A crank swings a shaker table round a 12.5 mm radius at up to 400 rpm, and this part balances it with a moment of 300 kg·mm on the side away from the crank pin. The datum is the crank's axis and the top of its 56 mm round web. The pin's shoulder, 26 mm across, rises from the web at x = -12.5. Two M6 threads lie at (14, ±14). The table's force acts 28 mm above the web, and the balance should act at that height. A 58 mm hub turns on the pin from 10 mm up and widens to 84 mm from 35 mm up. The table's underside is at 45 mm, with blocks hanging 20 mm down from it beyond a radius of 204 mm. Below the web's top, 12 mm are free. Spills and ethanol reach the part. Yearly quantity: 600.

Most of the mass has to sit far out and 28 mm up, but the fixing must pass under a hub with only 10 mm of room. One 8 mm plate of 304 does both. It lies flat on the web, rises 28 mm at 35 degrees from x = 42, and runs out level.

The outer edge is an arc of 195 mm radius, and straight sides about 309 mm apart run back from it. At about 3.9 kg with its centre 77 mm out it gives the 300 kg·mm. It clears the hanging blocks by 9 mm and the table by 9 mm.

At 400 rpm it pulls with 0.3 x 41.9² = 526 N. A 26.3 mm hole fits round the pin's shoulder, so the weight cannot fly off even if the screws slacken. The two M6 screws are countersunk, because the hub passes 2 mm above the plate. The plate is laser-cut and bent, and the holes are drilled afterwards so that bending cannot shift them.

The part in CadQuery (millimetres):

```python
"""Counterweight."""

from math import cos, radians, sin, tan
import cadquery as cq

SINK_D = 13.5  # countersink for ISO 10642 M6
THROW = 12.5
SHOULDER_D = 26
WEIGHT_T, WEIGHT_R, WEIGHT_ARC, WEIGHT_NOSE = 8, 195, 105, (-34, 18)
JOGGLE_X, JOGGLE_RISE, JOGGLE_ANGLE = 42, 28, 35  # the weight swings level with the hub's bearings
WEIGHT_SCREWS = [(14, -14), (14, 14)]


def polar(r, angle, about=(0, 0)):
    return (about[0] + r * cos(radians(angle)), about[1] + r * sin(radians(angle)))


(x, y), half = WEIGHT_NOSE, polar(WEIGHT_R, WEIGHT_ARC / 2)[1]
crest, root = JOGGLE_X + JOGGLE_RISE / tan(radians(JOGGLE_ANGLE)), JOGGLE_X - 5.5 * WEIGHT_T
miter = WEIGHT_T / 2 * tan(radians(JOGGLE_ANGLE / 2))
top = JOGGLE_RISE + WEIGHT_T
near = cq.selectors.NearestToPointSelector

# Joggled sheet, oversize all round, with its bends rounded
sheet = (
    cq.Workplane("XZ")
    .polyline([
        (x - WEIGHT_T, 0),
        (JOGGLE_X + miter, 0),
        (crest + miter, JOGGLE_RISE),
        (WEIGHT_R + WEIGHT_T, JOGGLE_RISE),
        (WEIGHT_R + WEIGHT_T, top),
        (crest - miter, top),
        (JOGGLE_X - miter, WEIGHT_T),
        (x - WEIGHT_T, WEIGHT_T),
    ])
    .close()
    .extrude(half + WEIGHT_T, both=True)
    .edges(near((JOGGLE_X + miter, 0, 0)) + near((crest - miter, 0, top)))
    .fillet(2.5 * WEIGHT_T)
    .edges(near((JOGGLE_X - miter, 0, WEIGHT_T)) + near((crest + miter, 0, JOGGLE_RISE)))
    .fillet(1.5 * WEIGHT_T)
)

# Outline seen from above
outline = (
    cq.Workplane("XY")
    .moveTo(*polar(WEIGHT_R, -WEIGHT_ARC / 2))
    .threePointArc((WEIGHT_R, 0), polar(WEIGHT_R, WEIGHT_ARC / 2))
    .lineTo(root, half)
    .lineTo(x, y)
    .lineTo(x, -y)
    .lineTo(root, -half)
    .close()
    .extrude(top + WEIGHT_T, both=True)
)

result = (
    sheet.intersect(outline)
    .copyWorkplane(cq.Workplane("XY", origin=(0, 0, WEIGHT_T)))
    .pushPoints([(-THROW, 0)])
    .hole(SHOULDER_D + 0.3)
    .pushPoints(WEIGHT_SCREWS)
    .cskHole(6.6, SINK_D, 90, depth=12)
)
```
